Round the volume knob of a hi-fi, a bright ring closes the gap between the knob and a larger dark ring. It is seen and touched daily but carries no load beyond a fingertip's.

Datum: the knob's axis, and the front face of the panel behind it; heights are forward from that face (mm).

- Knob: flange radius 35.5, turning, rear edge at height 4. It must not rub.
- Dark ring: inner radius 42.5, inner edge at height 7.
- Panel: 2.5 thick, with four slots at 45° to the vertical, each 8.2 wide, from radius 36.2 to 38.5. Behind the panel there is 6 of free depth at the slots.
- Fitted from the front by hand, without tools, glue or visible fixings.
- No painting. 100,000 a year.

Fitting by hand with nothing visible means snap arms, and no painting means a self-coloured moulding. ABS does both.

The ring runs from radius 36.5 to 42, which leaves 1 mm to the turning knob and 0.5 mm to the dark ring. Its face slopes from 9.5 mm high inside to 7.5 mm outside, just above its neighbour. The section is a 1.6 mm wall, open at the rear, so there is no thick mass to sink.

Four arms, 7 mm wide, pass through the slots. Each has a 0.7 mm barb that faces inwards and catches 0.5 mm of the panel's rear edge, with 0.15 mm of play. The arms start under the front lip, which gives them 10.5 mm to bend. At 1.2 mm thick, the strain while snapping in is 1.5 × 1.2 × 0.5 / 10.5² = 0.8%, which ABS stands. Sloped tips lead them in.

The model, in FreeCAD:

```python
"""Inner ring."""

import math

import FreeCAD as App
import Part
from FreeCAD import Vector

WALL = 2.5
DRAFT = 0.6
SNAP_PLAY = 0.15
INNER_RING = (42, 36.5, 7.5, 9.5)
RING_WALL = 1.6
RING_ARM = 7
ARM_T = 1.2


def turned(points):
    """Revolves (radius, z) about the z axis."""
    outline = [Vector(r, 0, z) for r, z in points]
    face = Part.Face(Part.makePolygon(outline + outline[:1]))
    return face.revolve(Vector(0, 0, 0), Vector(0, 0, 1), 360)


def make_ring(outer, inner, low, high):
    t, hook = RING_WALL, -WALL - SNAP_PLAY
    arm = turned([(inner, high - t), (inner - 0.1, hook), (inner - 0.8, hook), (inner - 0.8, hook - 0.5), (inner + 0.3, hook - 2.5), (inner + ARM_T - 0.15, hook - 2.5), (inner + ARM_T + 0.1, high - t)])
    top, bottom = high - t, hook - 2.5
    wide = RING_ARM / 2
    narrow = wide - (top - bottom) * math.tan(math.radians(DRAFT))
    outline = [
        Vector(inner - 5, -wide, top),
        Vector(inner - 5, -narrow, bottom),
        Vector(inner - 5, narrow, bottom),
        Vector(inner - 5, wide, top),
    ]
    block = Part.Face(Part.makePolygon(outline + outline[:1])).extrude(Vector(10, 0, 0))

    p = turned([(outer, 0), (outer - 0.15, low), (inner + 2, high), (inner, high), (inner, high - t), (inner + 2, high - t), (outer - t - 0.1, low - t + 0.5), (outer - t, 0)])
    arms = []
    for angle in (45, 135, 225, 315):
        arms.append(arm.common(block.rotated(Vector(0, 0, 0), Vector(0, 0, 1), angle)))
    return p.multiFuse(arms).removeSplitter()


result = make_ring(*INNER_RING)
Part.show(result)
```
